An underwater vehicle of 79 kg stands on two tubular skids and is dragged over decks and rock. Design the replaceable sole for the starboard skid.

- The skid is a painted 25 mm aluminium tube, bent up at both ends to vertical uprights 942 mm apart. The bends have a 100 mm centreline radius.
- Datum: the aft upright's axis. Four pipe clips hold the sole from above, at 137, 357, 577 and 797 mm, each with two M4 screws 50 mm apart across the skid.
- A 55 mm square column is welded flush against the front of the fore upright. It begins 37 mm above the skid's underside.
- The aft end can also be taped to the tube.
- Worst load: the whole weight on one skid, 775 N.
- Both bends should be covered as far as possible, and screw heads must not stand proud of the sole.

Five a year.

The sole only has to wear in place of the paint, so a plain strip will do. I choose 5 mm PET sheet, 70 mm wide. It is tough, bends when warmed, doesn't corrode, and being clear it shows the state of the paint beneath.

The strip is laser cut flat and hot bent to a 112.5 mm inside radius, the outside of the tube's own bends, so it lies close all along. Aft it follows the bend through the full 90° and ends in a short straight tip for the tape.

At the front the column is in the way. A full bend would bring the strip 5 mm into it. I stop at 68°, where the tip passes the column by 1.3 mm; 71° would touch.

The eight M4 holes are countersunk from below. The heads take 2.5 mm of the sheet. A 3 mm sole would hold them flush only while it is new: whatever depth the PET loses on deck or rock, they would then stand proud by as much. So the sole is 5 mm thick and the countersinks go 2 mm deeper. The heads lie 2 mm inside a new sole, which is replaced before it has worn by that much. I ask the port sole's designer for 5 mm too, so that the vehicle stands level.

The model, in FreeCAD:

```python
"""Starboard shoe, the skid's sole. Its origin is level with the sole's underside, 612 mm ahead of the aft upright's axis; +x is forward and +z up."""

import math
import FreeCAD as App
import Part
from FreeCAD import Vector

CLEAR = {2: 2.4, 3: 3.4, 4: 4.5, 5: 5.5, 6: 6.6, 8: 9}
TUBE_D = 25
AFT_POST_X = -612
FORE_POST_X = 330
SKID_BEND, SKID_CLIP_XS, SKID_CLIP_SCREWS = 100, (-475, -255, -35, 185), [(0, -25), (0, 25)]
SHOE_W, SHOE_T, SHOE_TIP = 70, 5, 6
SHOE_WEAR = 2  # the screw heads lie this far inside a new sole


def polar(r, angle):
    return Vector(r * math.cos(math.radians(angle)), 0, r * math.sin(math.radians(angle)))


def countersunk(m, depth, spot, deeper=0):
    """For ISO 10642 heads."""
    return [
        Part.makeCylinder(CLEAR[m] / 2, depth, spot),
        Part.makeCone(1.12 * m + deeper, m / 2, 0.62 * m + deeper, spot),
    ]


toe_angle = 68

r = SKID_BEND + (TUBE_D + SHOE_T) / 2
# Centres of the two bends, on the shoe's near side
heel = Vector(AFT_POST_X + SKID_BEND, -SHOE_W / 2, r + SHOE_T / 2)
toe = Vector(FORE_POST_X - SKID_BEND, -SHOE_W / 2, r + SHOE_T / 2)


def outline(radius):
    """One face of the bent strip, from the heel's tip to the toe's."""
    heel_top, heel_bottom = heel + polar(radius, 180), heel + polar(radius, 270)
    toe_bottom, toe_top = toe + polar(radius, -90), toe + polar(radius, toe_angle - 90)
    heel_tip = heel_top + Vector(0, 0, SHOE_TIP)
    toe_tip = toe_top + polar(SHOE_TIP, toe_angle)
    edges = [
        Part.LineSegment(heel_tip, heel_top).toShape(),
        Part.Arc(heel_top, heel + polar(radius, 225), heel_bottom).toShape(),
        Part.LineSegment(heel_bottom, toe_bottom).toShape(),
        Part.Arc(toe_bottom, toe + polar(radius, toe_angle / 2 - 90), toe_top).toShape(),
        Part.LineSegment(toe_top, toe_tip).toShape(),
    ]
    return edges, heel_tip, toe_tip


outer, outer_heel, outer_toe = outline(r + SHOE_T / 2)
inner, inner_heel, inner_toe = outline(r - SHOE_T / 2)
ends = [
    Part.LineSegment(outer_heel, inner_heel).toShape(),
    Part.LineSegment(outer_toe, inner_toe).toShape(),
]
profile = Part.Wire(Part.sortEdges(outer + inner + ends)[0])
piece = Part.Face(profile).extrude(Vector(0, SHOE_W, 0))

holes = []
for x in SKID_CLIP_XS:
    for dx, y in SKID_CLIP_SCREWS:
        holes += countersunk(4, SHOE_T, Vector(x + dx, y, 0), SHOE_WEAR)

result = piece.cut(holes)
Part.show(result)
```
